A ball screw's 12 mm journal carries a pair of angular contact bearings, whose inner rings are about 17 mm outside and must be clamped square between the screw's 16 mm shoulder, which the ball track cuts into, and a lock nut. One of these parts goes on each side of the pair, so 3,000 are needed a year. On one side the screw's shoulder stands 5 mm from the bearings, beyond a fixed housing shoulder with a 24 mm window; on the other the lock nut must stay clear of the bearing's seal; thrust reaches 2,300 N in a crash.

The screw's shoulder is broken by the ball track and would press unevenly on a bearing ring. A plain collar gives the ring a full, flat face. What matters is that its two faces are parallel, or the clamped rings tilt and the screw wobbles, so it is turned from C45 and both faces are ground.

It is 5 mm long, which fills the room up to the screw's shoulder and, on the other side, keeps the lock nut clear of the seal. The outside is 16.5 mm, just under the inner ring's, so it touches only the part that turns. The 12.1 mm bore slides over the journal by hand.

With 0.3 mm chamfers the face has about 72 mm², so 2,300 N presses on the bearing ring with 32 MPa. At the screw's shoulder the two grooves of the ball track take away about 30 mm² of that, and the 42 mm² left bear 55 MPa. Steel takes both easily. Both ends are alike, so one piece serves both sides and can't be fitted the wrong way round.

The part in build123d (millimetres):

```python
"""Spacer collar. Stands on z = 0"""

from build123d import *

COLLAR_D, COLLAR_BORE, COLLAR_L, COLLAR_EDGE = 16.5, 12.1, 5, 0.3

with BuildPart() as collar:
    with BuildSketch():
        Circle(COLLAR_D / 2)
        Circle(COLLAR_BORE / 2, mode=Mode.SUBTRACT)
    extrude(amount=COLLAR_L)
    chamfer(collar.edges().filter_by(GeomType.CIRCLE), COLLAR_EDGE)

result = collar.part
```
